A short riser lifts a robot arm off its pedestal, and this is the riser's lower end. All sizes are from the riser's axis.

Below is a flat steel plate with four M12 threads on a 284 mm square and a 160 mm hole in the middle, which must stay open. The nearest edge of that plate is 28 mm outside the threads, the next one 66 mm. Above, a square steel tube, 220 mm outside with 8 mm walls, stands on the same axis. The screws have 24 mm washers and must be reached from above, beside the tube.

The arm tilts the riser when its shoulder drive, 684 mm above the pedestal, speeds it up with 610 N m. Stretched upward, the arm has its centre of mass about 600 mm above the shoulder. Riser and pedestal are made separately, so allow for some scatter between their holes. Quantity: 150 a year, indoors.

The part is a flat square with five holes, so it is laser-cut from S235 plate, welded to the tube and then powder-coated.

A side of 330 mm leaves 23 mm outside each screw's centre, which carries the whole washer and stays inside the pedestal's edge. The screws stand 50 mm off the tube's rounded corners, so between washer and tube there are 50 - 12 = 38 mm, enough for the weld and a key.

The screw holes are 15 mm. That gives the M12 screws 1.5 mm of room each way for the scatter, and the 24 mm washers still cover them.

With its 610 N m the drive also pushes the shoulder sideways, with up to 610 / 0.6 = 1,020 N. At the riser's foot that makes 610 + 1,020 x 0.684 = 1,310 N m. The arm turns, so it can tilt the riser toward a corner, where one screw pulls alone: 1,310 / (0.284 x √2) = 3,260 N, 50 mm outside the tube. The plate is 165 mm wide across that corner of the tube. In 15 mm plate that is 3,260 x 50 / (165 x 15² / 6) = 26 MPa, a ninth of S235's yield strength, so the flange stays stiff under the arm. The 160 mm hole matches the one below.

The part in build123d (millimetres):

```python
"""Riser flange."""

from collections import namedtuple
from build123d import *

X, Y, Z = Vector(1, 0, 0), Vector(0, 1, 0), Vector(0, 0, 1)
ORIGIN = Vector(0, 0, 0)
Metric = namedtuple("Metric", "pitch clear sink head key")
M = {2: Metric(0.4, 2.4, 4.4, 3.8, 1.5), 3: Metric(0.5, 3.4, 6.5, 5.5, 2.5), 4: Metric(0.7, 4.5, 8, 7, 3), 5: Metric(0.8, 5.5, 10, 8.5, 4), 6: Metric(1, 6.6, 11, 10, 5),
     8: Metric(1.25, 9, 15, 13, 6), 10: Metric(1.5, 11, 18, 16, 8), 12: Metric(1.75, 13.5, 20, 18, 10), 16: Metric(2, 17.5, 26, 24, 14)}
PEDESTAL_PLATE = 15
RISER_FLANGE = 330
RISER_BOLTS = 284


def plane(at, way):
    """The plane through a point that faces one way."""
    return Plane(Vector(at), x_dir=Y if abs(way.X) > 0.9 else X, z_dir=way)


def grid(at, way, wide, high):
    """The four corners of a rectangle."""
    return [plane(at, way).from_local_coords((u * wide / 2, v * high / 2)) for u in (-1, 1) for v in (-1, 1)]


RISER_WAY = 160
outline = RectangleRounded(RISER_FLANGE, RISER_FLANGE, 20)
thick = PEDESTAL_PLATE
holes = [(M[12].clear + 1.5, grid(ORIGIN, Z, RISER_BOLTS, RISER_BOLTS)), (RISER_WAY, [ORIGIN])]

with BuildPart() as part:
    with BuildSketch():
        add(outline)
        for d, spots in holes:
            with Locations(*spots):
                Circle(d / 2, mode=Mode.SUBTRACT)
    extrude(amount=thick)

result = part.part
```
